Background: a protective hoop of steel rod stands on a robot's thin lid. This piece holds one leg and passes its bending into the sheet.

- Lid: 2.5 mm aluminium with a 10.4 mm hole; its upper surface is the datum.
- Leg: 6.35 mm rod, upright, its end 10.5 mm below the datum and tapped M4. The tapping drill weakens its lowest 11.1 mm, which must lie within the support.
- The leg must come out upward after one screw is removed from below.
- Load: 50 N sideways on the leg, 78 mm above the datum.
- A gearbox lies 18 mm below the datum; the screw's head needs part of that room.
- Splashes must not pass the hole.
- 600 a year.

Thin sheet can't hold a rod upright, so the leg needs a deep socket clamped on both faces of the lid. It is turned from 6061 bar.

A 14 mm rim, 1.5 mm high, seats on the lid. The body below is threaded M10 x 1 for a panel nut, and sealant under the rim shuts the gap round it. The fine thread leaves more wall round the bore.

The 6.4 mm bore runs from the rim's top to 10.5 mm below the lid, 12 mm in all. With its 0.5 mm lead-in it still supports the leg above the weakened 11.1 mm. A 2 mm floor with a 4.5 mm hole takes the screw. Water can creep down beside the leg and out through this hole, so the screw's head must be bedded in sealant too, afresh each time it is refitted.

The leg brings about 50 x 77 = 3,850 N mm. At the thread's root, 8.8 mm outside and 6.4 mm inside, this is about 80 MPa. The body ends at 12.5 mm, so the screw's head stays clear of the gearbox.

The model, in OpenSCAD:

```openscad
// Bar ferrule. A socket for a roll bar's leg, nutted through the lid on a smear of sealant; its rim seats on z = 0.

$fn = 96;

CLEAR_4 = 4.5; // clearance hole, ISO 273 medium
LEAD_IN = 0.5;
FERRULE_D = 10;
FERRULE_L = 12.5;
FERRULE_RIM_D = 14;
FERRULE_RIM_T = 1.5;
FERRULE_BORE = 6.4;
BAR_SINK = 10.5; // each leg stands this deep under the deck, so that its tapped end lies within the support
eps = 0.01;

module body() {
    rotate_extrude()
        polygon([
            [0, -FERRULE_L],
            [FERRULE_D / 2 - LEAD_IN, -FERRULE_L],
            [FERRULE_D / 2, -FERRULE_L + LEAD_IN],
            [FERRULE_D / 2, 0],
            [FERRULE_RIM_D / 2, 0],
            [FERRULE_RIM_D / 2, FERRULE_RIM_T - LEAD_IN],
            [FERRULE_RIM_D / 2 - LEAD_IN, FERRULE_RIM_T],
            [0, FERRULE_RIM_T]
        ]);
}

module bore() {
    translate([0, 0, -BAR_SINK])
        cylinder(d = FERRULE_BORE, h = BAR_SINK + FERRULE_RIM_T + eps);
    translate([0, 0, FERRULE_RIM_T - LEAD_IN])
        cylinder(r1 = FERRULE_BORE / 2, r2 = FERRULE_BORE / 2 + LEAD_IN + eps, h = LEAD_IN + eps);
}

difference() {
    body();
    bore();
    translate([0, 0, -FERRULE_L - eps])
        cylinder(d = CLEAR_4, h = FERRULE_L + FERRULE_RIM_T + 2 * eps);
}
```
